This plate carries the seller's name on the varnished wooden top of a desk engine model. Taking the centre of that top as datum, the flat area free for it runs from 19 to 38 mm out to one side and from 35 to 83 mm toward one end. Beyond it are a rounded edge and a turning crank. The name needs at least 35 x 14 mm. The plate carries no load, but fingers and dusters will catch any edge that stands up; 10,000 a year are wanted at the lowest cost.

A printed name needs only a flat, thin face, so I use black ABS sheet, 0.5 mm thick, with adhesive on its back. It is cut on a steel-rule die, which is a cheap tool for a plain outline.

The plate is 41 x 16 mm. That holds the 35 x 14 mm name with a margin all round, and leaves 3 mm in total across the 19 mm strip for placing it by hand.

The corners have a radius of 1.5 mm, because a sharp corner is where a stuck label starts to lift. There are no holes, so the wood below needs no work.

CAD program (OpenSCAD, mm):

```openscad
// Label plate.

$fn = 96;

LABEL_L = 41;
LABEL_W = 16;
LABEL_T = 0.5;
LABEL_R = 1.5;

linear_extrude(LABEL_T)
    offset(r = LABEL_R)
        square([LABEL_L - 2 * LABEL_R, LABEL_W - 2 * LABEL_R], center = true);
```
